- Carries a welding wire feeder behind a robot's elbow.
- Datum: centre of a milled pad on the elbow, 128 mm long and 76 mm wide; x forward.
- Pad: four M8 threads at x = ±48, y = ±24.
- Feeder: stands on an insulating block, 180 x 90 mm, from x = -286 to -106, with M6 screws from below at x = -258 and -126, y = ±22.
- A gas valve hangs under the rear pair of screws, with its hose leaving sideways near x = -278.
- Ahead of x = -100, nothing may hang below the pad's level: a cover leans out there.
- Load: 5 kg centred at x = -220; allow 3 g when the arm swings.
- Welding shop, spatter.
- Yearly need: 300.

This is a cantilever that starts at the pad's edge, x = -64. I laser cut it from 6 mm S235 and fold it on the brake, which suits 300 a year without tools.

The plate is 72 mm wide and 356 mm long. Its weakest section runs through the rear pair of M8 holes, with a modulus of (72 - 18) × 6² / 6 = 324 mm³. When 3 g lifts the feeder, it puts 5 × 29.4 × 0.172 = 25 N·m on it, or 78 MPa, well under the steel's yield of 235.

Two flanges, 30 mm deep overall, stiffen the overhang from x = -210 to -115. They stop short of the cover in front, and leave the valve's hose free behind. They can't reach the pad's edge, so most of the give will be in the flat part there, and vibration should be checked.

Clearance holes of 9 and 6.6 mm are cut with the outline. The bracket is painted.

CAD program (CadQuery, mm):

```python
"""Feeder bracket."""

import cadquery as cq

CLEAR = {3: 3.4, 4: 4.5, 5: 5.5, 6: 6.6, 8: 9, 10: 11, 14: 15.5, 16: 18}


def grid(at, xs, ys):
    return [(at[0] + x, at[1] + y) for x in xs for y in ys]


BRACKET_SCREWS = grid((0, 0), (-48, 48), (-24, 24))
BRACKET_T, BRACKET_W, BRACKET_FRONT, BRACKET_BACK, BRACKET_R = 6, 96, 70, -286, 6
FLAP_FROM, FLAP_TO, FLAP_H = -210, -115, 30
INSULATOR_X = -196
INSULATOR_SCREWS = grid((INSULATOR_X, 0), (-62, 70), (-22, 22))


def bracket_web():
    return (
        cq.Workplane("XY", origin=(BRACKET_BACK, 0, 0))
        .box(
            BRACKET_FRONT - BRACKET_BACK,
            BRACKET_W - 2 * (BRACKET_R + BRACKET_T),
            BRACKET_T,
            centered=(False, True, False),
        )
        .edges("|Z")
        .fillet(4)
    )


def bracket_flap(width, height, radius):
    return (
        cq.Workplane("XY", origin=(FLAP_FROM, 0, BRACKET_T - FLAP_H))
        .box(FLAP_TO - FLAP_FROM, width, height, centered=(False, True, False))
        .edges("|X and >Z")
        .fillet(radius)
    )


def bracket_holes(places, m):
    return cq.Workplane("XY").pushPoints(places).circle(CLEAR[m] / 2).extrude(BRACKET_T)


# two flanges stiffen the overhang
flanges = bracket_flap(BRACKET_W, FLAP_H, BRACKET_R + BRACKET_T).cut(
    bracket_flap(BRACKET_W - 2 * BRACKET_T, FLAP_H - BRACKET_T, BRACKET_R)
)

result = (
    bracket_web()
    .union(flanges)
    .cut(bracket_holes(BRACKET_SCREWS, 8))
    .cut(bracket_holes(INSULATOR_SCREWS, 6))
)
```
